- Tray under the glass top of a robot vacuum; it opens by hand for access to the dust bin. 100,000 a year.
- Datum: robot's centre, x to the rear, z above the floor.
- Carries a 2 mm glass pane (225 g) with its underside at z = 71.5. The pane has radius 132.5, a straight front edge at x = -73.5, a bite of radius 32 about x = -83, and a finger notch 36 wide at the rear, to x = 129.5.
- Two PC-ABS hinge feet, 12 wide, meet it from below at y = ±80, x = -72.6 to -54, with their tops at z = 69.7.
- The fixed deck lies at z = 67. Within x = -39 to 38 and y = ±64.5, the bin's handle and its lugs reach z = 69.6. The shut lid keeps the bin from rising off its foam inlet seal.
- A magnet 8 x 3 at x = 119 faces one flush in the deck.
- Indoors, 10 to 40 °C, wiped wet; opens 105 degrees.

Glass and plastic expand differently: over 265 mm and 30 K, 265 x 61e-6 x 30 = 0.5 mm. So an elastic glue holds the pane, and it needs thickness. I sink a bed 0.5 deep into the tray, 10 wide round the rim and 33 wide over the hinge feet, where the pane's weight enters.

The tray is injection moulded in PC-ABS, 1.8 thick, which just clears the bin's handle. The bed leaves 1.3, so it stops short of the magnet and of a strip at the front edge where the plastic enters the mould.

The tray alone is floppy. Ribs 2.3 deep stiffen it and end 0.4 above the deck; none crosses the field over the bin. Upright sides would drag in the mould, so those of these ribs lean in by 0.6 degrees, as those of the hinge sockets do; that takes 0.02 off each side at the tip. Pairs of ribs form sockets that locate the hinge feet for welding. The magnet's boss reaches down to z = 67 and rests on the deck when the lid is shut. The tray's edge stays 0.5 inside the glass, so only glass shows.

The part in FreeCAD (millimetres):

```python
"""Lid."""

import math
import FreeCAD as App
import Part
from FreeCAD import Vector

RIB = 1.6
DRAFT = 0.6
SIDES = (-1, 1)  # left, right
DECK = 67
R_TOP, TOP, GLASS_T, TRAY_T = 132.5, 73.5, 2, 1.8  # toughened glass on moulded trays, with an elastic glue
GLASS_Z, TRAY_Z = TOP - GLASS_T, TOP - GLASS_T - TRAY_T
TOP_SEAM, SEAM_GAP = -74, 1.0
GLUE_T, GLUE_INSET, GLUE_W, GLUE_BACK = 0.5, 2.5, 10, -38  # the lid's glue lies in a sunk bed round its rim and over the hinge feet
LID_GATE_Y, LID_GATE_W = 50, 12
TONGUE_COLLAR = 31
BUTTON_X = -83
HINGE_X = -88
HINGE_Y = 80
HINGE_THICK = 12
NECK_IN = 15.6
FOOT_END = 34
MAGNET_X, MAGNET_D, MAGNET_H = 119, 8, 3  # lid catch
UP = Vector(0, 0, 1)


def lean(height, draft=DRAFT):
    return abs(height) * math.tan(math.radians(draft))


def polygon(*points):
    return Part.makePolygon([Vector(*p) for p in points + points[:1]])


# Each solid has its given size at z0 and runs to z1 with its sides leaning in by the draft (out, if that is negative)

def rect(x0, x1, y0, y1, z0, z1, draft=DRAFT):
    d = lean(z1 - z0, draft)
    return Part.makeLoft([
        polygon((x0, y0, z0), (x1, y0, z0), (x1, y1, z0), (x0, y1, z0)),
        polygon((x0 + d, y0 + d, z1), (x1 - d, y0 + d, z1), (x1 - d, y1 - d, z1), (x0 + d, y1 - d, z1)),
    ], True, True)


def disc(d, at, z0, z1, draft=DRAFT):
    r0, r1 = d / 2, d / 2 - lean(z1 - z0, draft)
    profile = Part.Face(polygon((0, 0, z0), (-r0, 0, z0), (-r1, 0, z1), (0, 0, z1)))
    return profile.revolve(Vector(0, 0, 0), UP, 360).translated(Vector(at[0], at[1], 0))


def slot(a, b, width, z0, z1, draft=DRAFT):
    """A bar from a to b with round ends centred on them."""
    r0, r1 = width / 2, width / 2 - lean(z1 - z0, draft)
    dx, dy = b[0] - a[0], b[1] - a[1]
    length = math.hypot(dx, dy)
    middle = Part.Face(polygon((0, -r0, z0), (0, r0, z0), (0, r1, z1), (0, -r1, z1))).extrude(Vector(length, 0, 0))
    start = Part.Face(polygon((0, 0, z0), (0, r0, z0), (0, r1, z1), (0, 0, z1))).revolve(Vector(0, 0, 0), UP, 180)
    end = start.rotated(Vector(0, 0, 0), UP, 180).translated(Vector(length, 0, 0))
    bar = middle.fuse([start, end]).removeSplitter()
    return bar.rotated(Vector(0, 0, 0), UP, math.degrees(math.atan2(dy, dx))).translated(Vector(a[0], a[1], 0))


def lid_outline(inset, z0, z1, draft=DRAFT):
    r = R_TOP - inset
    whole = disc(2 * r, (0, 0), z0, z1, draft)
    whole = whole.common(rect(TOP_SEAM + SEAM_GAP / 2 + inset, 200, -200, 200, z0, z1, draft))
    collar = disc(2 * (TONGUE_COLLAR + SEAM_GAP + inset), (BUTTON_X, 0), z0, z1, -draft)
    notch = slot((r, -15), (r, 15), 6, z0, z1, -draft)  # 36 wide, with corners rounded to 3
    return whole.cut([collar, notch])


low = DECK + 0.4
lid = lid_outline(0.5, TRAY_Z, GLASS_Z, 0)

# Bed for the glue, which leaves the wall whole over the magnet and behind the gate
bed_z = GLASS_Z - GLUE_T
field = disc(2 * (R_TOP - GLUE_INSET - GLUE_W), (0, 0), GLASS_Z, bed_z, -DRAFT)
field = field.common(rect(GLUE_BACK, 200, -200, 200, GLASS_Z, bed_z, -DRAFT))
gate_half = (LID_GATE_W + 4) / 2
full_wall = [
    field,
    disc(MAGNET_D + 3, (MAGNET_X, 0), GLASS_Z, bed_z, -DRAFT),
    rect(TOP_SEAM - gate_half, GLUE_BACK + gate_half, LID_GATE_Y - gate_half, LID_GATE_Y + gate_half, GLASS_Z, bed_z, -DRAFT),
]
bed = lid_outline(GLUE_INSET, GLASS_Z, bed_z)
for wall in full_wall:
    bed = bed.cut(wall)
lid = lid.cut(bed)

# Sockets for the hinge arms, stiffening ribs and the magnet's boss
ribs = []
for side in SIDES:
    for s in SIDES:
        y = side * HINGE_Y + s * (HINGE_THICK / 2 + 0.9)
        ribs.append(slot((HINGE_X + NECK_IN + 1, y), (HINGE_X + FOOT_END, y), RIB, TRAY_Z, low))
for x1, y in ((100, -72), (100, 72), (70, -100), (70, 100)):
    ribs.append(rect(-50, x1, y - 0.7, y + 0.7, TRAY_Z, low))
for x, half in ((-49.3, 112), (46, 114), (58, 110), (69.3, 104), (84, 92), (99.3, 76)):
    ribs.append(rect(x - 0.7, x + 0.7, -half, half, TRAY_Z, low))
boss = disc(MAGNET_D + 3, (MAGNET_X, 0), DECK, TRAY_Z, -DRAFT)
lid = lid.multiFuse(ribs + [boss]).removeSplitter()
lid = lid.cut(Part.makeCylinder((MAGNET_D + 0.1) / 2, MAGNET_H + 0.2, Vector(MAGNET_X, 0, DECK)))

result = lid.removeSplitter()
Part.show(result)
```
